A 1U patch panel for a 10-inch cabinet needs a front that carries everything behind it. Datum: front face y = 0, lower edge z = 0, middle x = 0; mm.

- Rails: front 254 wide, at most 44.45 high; M6 screws at 236.5 x 31.75 centres, with sideways adjustment.
- Twelve sockets come through as one group: x ±95.3, z 13.4 to 27.0, front at y 0.4.
- The chassis is joined on permanently. Its floor's underside lies at z 1.5 and is 219 wide.
- A removable cover has its top face at z 42.2 and its front edge at y 3.0 over x ±100. That edge must be held down and hidden; the cover tips 25 degrees to come out rearward.
- Load: 50 N of cable, hanging 108 behind the face.
- Dry indoor cabinet, visible face.
- 30,000 a year.

One bent sheet can do all three jobs: face, ledge for the chassis and catch for the cover. I take HC260LA steel, 1.5 thick, from a progressive die, powder coated only once the chassis is welded on.

The bottom flange is 210 wide and reaches y 15, so the chassis floor lies on it for spot welding. The top lip reaches y 7.5 with its underside at z 42.5: it covers 4.5 of the cover's edge with 0.3 of room. Both bends are sheared free of the ears, which stay flat against the rails.

The window is 191.5 x 14.5, which leaves 0.45 round the sockets. Slots of 10.5 x 7 let an M6 screw shift 2.25 each way sideways.

If only the screws resist the cables' 50 x 108 = 5,400 N·mm, each row takes 170 N. At the window's lower edge the side strips see 170 x 24.9 / 23.4 = 181 MPa, over DC01's lowest yield of 140 by 29%, so in DC01 the face could stay bent under its cables. HC260LA yields at 240 or more, of which the strips use 75%. A hanging test still decides.

The model, in FreeCAD:

```python
"""Front plate."""

import FreeCAD as App
import Part
from FreeCAD import Vector
from math import sqrt

SHEET, BEND_R = 1.5, 1.2  # steel HC260LA: DC01 could stay bent under the cables
BEND_OUT = SHEET + BEND_R
PANEL_W = 254
PANEL_H = 44
CORNER_R = 3
RACK_PITCH, RACK_SLOT = (236.5, 31.75), (10.5, 7)  # 10-inch rack, 1U, M6 screws
WINDOW, WINDOW_Z = (191.5, 14.5), 20.2
LIP_W, LIP_D, LIP_CORNER = 199, 7.5, 2.5
FLANGE_W = 210
FLANGE_D = 15


def bent(width, depth):
    """Bent strip along the bottom edge of the panel, with rounded free corners."""
    x = -width / 2
    outer = BEND_OUT - BEND_OUT / sqrt(2)
    inner = BEND_OUT - BEND_R / sqrt(2)
    p1 = Vector(x, 0, 2 * BEND_OUT)
    p2 = Vector(x, 0, BEND_OUT)
    p3 = Vector(x, BEND_OUT, 0)
    p4 = Vector(x, depth, 0)
    p5 = Vector(x, depth, SHEET)
    p6 = Vector(x, BEND_OUT, SHEET)
    p7 = Vector(x, SHEET, BEND_OUT)
    p8 = Vector(x, SHEET, 2 * BEND_OUT)
    profile = Part.Wire([
        Part.LineSegment(p1, p2).toShape(),
        Part.Arc(p2, Vector(x, outer, outer), p3).toShape(),
        Part.LineSegment(p3, p4).toShape(),
        Part.LineSegment(p4, p5).toShape(),
        Part.LineSegment(p5, p6).toShape(),
        Part.Arc(p6, Vector(x, inner, inner), p7).toShape(),
        Part.LineSegment(p7, p8).toShape(),
        Part.LineSegment(p8, p1).toShape(),
    ])
    strip = Part.Face(profile).extrude(Vector(width, 0, 0))
    corners = [
        e for e in strip.Edges
        if e.BoundBox.XLength < 0.01 and e.BoundBox.YMin > depth - 0.01
    ]
    return strip.makeFillet(LIP_CORNER, corners)


def slot(x, z):
    """Rack slot through the panel, centred on x, z."""
    length, width = RACK_SLOT
    r = width / 2
    a = length / 2 - r
    p1 = Vector(x - a, 0, z - r)
    p2 = Vector(x + a, 0, z - r)
    p3 = Vector(x + a, 0, z + r)
    p4 = Vector(x - a, 0, z + r)
    outline = Part.Wire([
        Part.LineSegment(p1, p2).toShape(),
        Part.Arc(p2, Vector(x + a + r, 0, z), p3).toShape(),
        Part.LineSegment(p3, p4).toShape(),
        Part.Arc(p4, Vector(x - a - r, 0, z), p1).toShape(),
    ])
    return Part.Face(outline).extrude(Vector(0, SHEET, 0))


front = Part.makeBox(PANEL_W, SHEET, PANEL_H, Vector(-PANEL_W / 2, 0, 0))
front = front.makeFillet(
    CORNER_R,
    [e for e in front.Edges if e.BoundBox.XLength < 0.01 and e.BoundBox.ZLength < 0.01],
)
for i in (-1, 1):
    for j in (-1, 1):
        front = front.cut(slot(i * RACK_PITCH[0] / 2, PANEL_H / 2 + j * RACK_PITCH[1] / 2))
front = front.cut(
    Part.makeBox(
        WINDOW[0], SHEET, WINDOW[1], Vector(-WINDOW[0] / 2, 0, WINDOW_Z - WINDOW[1] / 2)
    )
)
for width, z in ((LIP_W, PANEL_H), (FLANGE_W, 0)):  # the bends are sheared free of the ears
    front = front.cut(
        Part.makeBox(width, SHEET, 2 * BEND_OUT, Vector(-width / 2, 0, z - BEND_OUT))
    )

lip = bent(LIP_W, LIP_D).mirror(Vector(0, 0, PANEL_H / 2), Vector(0, 0, 1))
flange = bent(FLANGE_W, FLANGE_D)

result = front.fuse(lip).fuse(flange).removeSplitter()
Part.show(result)
```
